The underside of a hobby servo needs a cover that backs up the motor, carries the control board and takes the case screws. Measure x from the case's middle toward the shaft, z up from the underside, in mm.

- Body above: meets you at z 6.5, 40.7 × 19.7, with a rebate 39.5 × 18.5 and 0.8 deep. The rebate stops for 9 mm across the lead, where the body's wall stays full.
- Screws: 2 mm at (±18, ±7.5), heads 3.2 across, bearing at z 1.2.
- Motor: rear boss 4.5 across at x −9.1, ending at z 2.6; solder tags at y ±5.5 reach z 1.6.
- Board: 16.6 wide, x −1.3 to 17.7, underside at z 10. Ribs at x 7.3 and 13.3 hold it from above.
- Lead: a soft neck, squeezed to 6.1 × 3, leaves at the shaft end, centred at z 5.4, with a flange 8.5 × 5.4 inside the wall.

The closed case drops through a 41.2 × 20.3 opening. We build 300,000 a year.

A shallow tray with all its features standing upright is an easy injection moulding. PA6-GF30 keeps it stiff under the screws, with walls and floor of about 1.2 mm, thinning to 0.9 mm at the bevel.

A lip 0.7 mm high enters the body's rebate with 0.1 mm a side. It is left out for 9.2 mm at the lead, where the body has no rebate: its wall stays full there, so that the soft flange laps it. The notch for the neck is widest at the seam, so the neck drops in as the case closes.

Four posts rise from the side walls at x 7.3 and 13.3, straight under the ribs that hold the board down. Each reaches 0.9 mm under the board's edge. A ring under the motor's boss stops 0.2 mm short, so it backs the motor up without preloading it.

The corners are cut away round the screw heads to z 1.2. Below z 3.2 the outside is bevelled by 1.3 mm, which helps the case to start in its opening.

CAD program (CadQuery, mm):

```python
"""Bottom cover."""

from math import radians, tan
import cadquery as cq

LENGTH = 40.7
WIDTH = 19.7
CORNER_R = 1.4
LOW_SEAM = 6.5
DRAFT, SHOW_DRAFT, LIP_DRAFT = 0.5, 1.0, 5.0
WALL = 1.2
TOP_WALL = 1.0
FIT, SLIP = 0.1, 0.05  # a side: between the shells and round the motor; round small parts
ROOM_R = 0.55
FLOOR_R = 0.4
BEVEL_H, BEVEL_W, BEVEL_R = 3.2, 1.3, 4.0
SCREW_X, SCREW_Y = 18.0, 7.5
RECESS_R = 1.75
RECESS_H = 1.2
CLEAR_D = 2.35
COVER_BOSS_R = 2.7
LIP_H = 0.7  # the cover's lip, 0.5 thick at its foot, stands in a rebate of the body above
EDGE_R = 0.3


def pitch_r(module, teeth):
    return module * teeth / 2


PINION_2, WHEEL_3 = pitch_r(0.4, 11), pitch_r(0.4, 34)
PINION_3, OUTPUT = pitch_r(0.4, 11), pitch_r(0.4, 41)  # the centres of these two gear pairs place the motor
OUT_X = 10.3
CENTRE_X = OUT_X - OUTPUT - PINION_3
FAR_X = CENTRE_X - WHEEL_3 - PINION_2  # the motor's axis
HEAD_ROOM = 0.2
DECK_UNDER = 23.4
RELIEF = 0.2
MOTOR_L = 20.0
MOTOR_BOSS_D = 4.5
MOTOR_BOSS_H = 0.8
BOARD_Z = 10.0
BOARD_W = 16.6
BOARD_LEDGE = 0.9
RIBS_X, POST_T = (OUT_X - 3, OUT_X + 3), 0.9
GROMMET_Z = 5.4
GROMMET_SIDE, GROMMET_NECK_H = 3.1, 3.0  # it is this much wider than high
FLANGE_H = GROMMET_NECK_H + 2 * 1.2
FLANGE_SEAT_W = FLANGE_H + GROMMET_SIDE + 0.5
SCREW_PLACES = [(i * SCREW_X, j * SCREW_Y) for i in (-1, 1) for j in (-1, 1)]


def level(z):
    return cq.Workplane("XY", origin=(0, 0, z))


def lean(height, angle=DRAFT):
    """How far a drafted wall leans in over this height."""
    return height * tan(radians(angle))


def rounded(length, width, r):
    return cq.Sketch().rect(length, width).vertices().fillet(r)


def room_outline(length, width, boss_r, corner_r, z):
    """The inside of a shell, less its four screw bosses."""
    x, y = length / 2, width / 2
    u, v = SCREW_X - boss_r, SCREW_Y - boss_r
    points = [
        (x, -v), (x, v), (u, v), (u, y), (-u, y), (-u, v),
        (-x, v), (-x, -v), (-u, -v), (-u, -y), (u, -y), (u, -v),
    ]
    outline = cq.Wire.makePolygon([cq.Vector(px, py, z) for px, py in points], close=True)
    face = cq.Face.makeFromWires(outline)

    def on_wall(p):
        return abs(p.X) > x - 0.01 or abs(p.Y) > y - 0.01

    face = face.fillet2D(boss_r, [p for p in face.Vertices() if not on_wall(p)])
    face = face.fillet2D(corner_r, [p for p in face.Vertices() if on_wall(p)])
    return face.outerWire()


def shell_room(length, width, boss_r, mouth_z, end_z, angle=DRAFT, corner_r=ROOM_R, floor_r=FLOOR_R):
    """The room in a shell: it narrows by the draft from its mouth to its closed end, which is rounded."""
    inset = lean(abs(end_z - mouth_z), angle)
    mouth = room_outline(length, width, boss_r, corner_r, mouth_z)
    end = room_outline(length - 2 * inset, width - 2 * inset, boss_r + inset, corner_r, end_z)
    room = cq.Workplane(obj=cq.Solid.makeLoft([mouth, end], True))
    return room.faces(">Z" if end_z > mouth_z else "<Z").edges().fillet(floor_r)


def grommet_notch():
    """The opening at the lower seam that takes the grommet's neck; it is widest at the seam."""
    half, low, high = (GROMMET_NECK_H + GROMMET_SIDE) / 2, GROMMET_Z - GROMMET_NECK_H / 2, GROMMET_Z + GROMMET_NECK_H / 2
    return (
        cq.Workplane("YZ", origin=(LENGTH / 2 - 2 * WALL, 0, 0))
        .polyline([(-half, low), (half, low), (half + SLIP, LOW_SEAM), (half, high), (-half, high), (-half - SLIP, LOW_SEAM)])
        .close()
        .extrude(3 * WALL)
    )


lip_top, lip_inset = LOW_SEAM + LIP_H, WALL / 2 + FIT
post_y, post_l = BOARD_W / 2 - BOARD_LEDGE, WIDTH / 2 - WALL - BOARD_W / 2 + BOARD_LEDGE
motor_foot = DECK_UNDER - MOTOR_L - MOTOR_BOSS_H - HEAD_ROOM

side_inset = lean(LOW_SEAM - BEVEL_H, SHOW_DRAFT)
sole = rounded(LENGTH - 2 * BEVEL_W, WIDTH - 2 * BEVEL_W, CORNER_R)
bevel = rounded(LENGTH - 2 * side_inset, WIDTH - 2 * side_inset, CORNER_R - side_inset)
seam = rounded(LENGTH, WIDTH, CORNER_R)
cover = (
    cq.Workplane("XY")
    .placeSketch(
        sole,
        bevel.moved(cq.Location((0, 0, BEVEL_H))),
        seam.moved(cq.Location((0, 0, LOW_SEAM))),
    )
    .loft(ruled=True)
)
cover = cover.edges(
    cq.selectors.BoxSelector((-LENGTH, -WIDTH, BEVEL_H - SLIP), (LENGTH, WIDTH, BEVEL_H + SLIP))
).fillet(BEVEL_R)
cover = cover.faces("<Z").edges().fillet(EDGE_R)

# Four blocks that reach in from the corners, rounded about the case screws
side = 10
recesses = (
    cq.Workplane("XY")
    .rarray(2 * (SCREW_X - RECESS_R) + side, 2 * (SCREW_Y - RECESS_R) + side, 2, 2)
    .placeSketch(rounded(side, side, RECESS_R))
    .extrude(RECESS_H, taper=2 * SHOW_DRAFT)
)
cover = cover.cut(recesses)

# The lip, open over the grommet; the room inside follows the bevel
lip = (
    level(LOW_SEAM)
    .placeSketch(rounded(LENGTH - 2 * lip_inset, WIDTH - 2 * lip_inset, CORNER_R - lip_inset))
    .extrude(LIP_H, taper=LIP_DRAFT)
)
gap_l, gap_w, gap_lean = 4 * WALL, FLANGE_SEAT_W + 2 * FIT, lean(LIP_H, LIP_DRAFT)
lip_gap = (
    cq.Workplane("XY", origin=(LENGTH / 2, 0, LOW_SEAM))
    .rect(gap_l - 2 * gap_lean, gap_w - 2 * gap_lean)
    .workplane(offset=LIP_H)
    .rect(gap_l, gap_w)
    .loft(ruled=True)
)
cover = cover.union(lip).cut(lip_gap)

room_l, room_w = LENGTH - 2 * WALL - BEVEL_W, WIDTH - 2 * WALL - BEVEL_W
flare = lip_top * tan(BEVEL_W / BEVEL_H)
bevel_room = (
    level(WALL)
    .rect(room_l, room_w)
    .workplane(offset=lip_top)
    .rect(room_l + 2 * flare, room_w + 2 * flare)
    .loft(ruled=True)
)
room = shell_room(LENGTH - 2 * WALL, WIDTH - 2 * WALL, COVER_BOSS_R, lip_top, WALL, SHOW_DRAFT)
cover = cover.cut(room.intersect(bevel_room))

# Four posts rise from the side walls to carry the board
for foot, top, reach, spread in ((WALL, lip_top, post_l + RELIEF, lean(lip_top)), (lip_top, BOARD_Z, post_l - 2 * SLIP, 0)):
    middle_y = post_y - spread + (reach + spread) / 2
    posts = (
        level(foot)
        .pushPoints([(x, j * middle_y) for x in RIBS_X for j in (-1, 1)])
        .rect(POST_T + 2 * spread, reach + spread)
        .extrude(top - foot, taper=DRAFT)
    )
    cover = cover.union(posts)

# A ring backs up the motor
ring_r, ring_lean = MOTOR_BOSS_D / 2, lean(motor_foot - WALL, SHOW_DRAFT)
ring = (
    cq.Workplane("XZ", origin=(FAR_X, 0, 0))
    .polyline([
        (ring_r - TOP_WALL, WALL),
        (ring_r, WALL),
        (ring_r - ring_lean, motor_foot),
        (ring_r - TOP_WALL + ring_lean, motor_foot),
    ])
    .close()
    .revolve(360, (0, 0, 0), (0, 1, 0))
)
cover = cover.union(ring)

screw_r = CLEAR_D / 2 - SLIP
screw_hole = cq.Solid.makeCone(screw_r - lean(lip_top), screw_r, lip_top)
screw_holes = cq.Workplane("XY").pushPoints(SCREW_PLACES).eachpoint(lambda loc: screw_hole.moved(loc))
cover = cover.cut(screw_holes).cut(grommet_notch())

result = cover
```
